In a kennel's glazed door, the pane is laid in from the room side, and this upright strip holds it against a dog pushing outward. The door frame is 20 mm deep, with an opening 440 mm wide and 752 mm high; the 5 mm pane lies flush with the frame's back, its edge 4 mm from the frame, on foam tape 2 mm thick and 6 mm wide that starts at the pane's edge and needs a flat seat. The pane's edge must be covered by at least 8 mm, a 450 N push can bring half its force on one upright, and 8,000 are needed a year.

Cover fixes the width: 4 mm of gap and 8 mm of glass make 12 mm. Depth follows from the frame: 20 mm less 5 of glass and 2 of tape leaves 13, so a 12 mm square tube fits and sits 1 mm back from the door's face.

A tube rather than a flat strip gives two broad faces, one to weld to the frame and one for the tape. With 2 mm corners the tape's face is flat from 2 to 10 mm off the frame, and the tape lies from 4 to 10, so all of it is seated. Most of the dog's 225 N goes through the tape into this face and on into the frame.

It is S235 with a 0.8 mm wall to keep the door light, sawn to 752 mm and mitred at both ends so that the four lips close their own corners. It is powder coated with the door.

CAD program (CadQuery, mm):

```python
"""Long lip."""

import cadquery as cq

HEIGHT = 1050
TUBE = 20
CORNER = 2
CEILING = HEIGHT - TUBE
SILL_TOP = 230
OPENING_H = CEILING - SILL_TOP
TOP_GAP, LIP = 4, 12
DOOR_H = OPENING_H - 2 * TOP_GAP
LIGHT_H = DOOR_H - 2 * TUBE
LIP_WALL = 0.8


def bar(length, w, corner):
    return cq.Workplane("YZ").rect(w, w).extrude(length, both=True).edges("|X").fillet(corner)


def mitre(length, w):
    long, short = length / 2 + w / 2, length / 2 - 3 * w / 2
    return (
        cq.Workplane("XY")
        .polyline([(-long, -w), (long, -w), (short, w), (-short, w)])
        .close()
        .extrude(w, both=True)
    )


result = (
    bar(LIGHT_H, LIP, CORNER)
    .cut(bar(LIGHT_H, LIP - 2 * LIP_WALL, CORNER - LIP_WALL))
    .intersect(mitre(LIGHT_H, LIP))
)
```
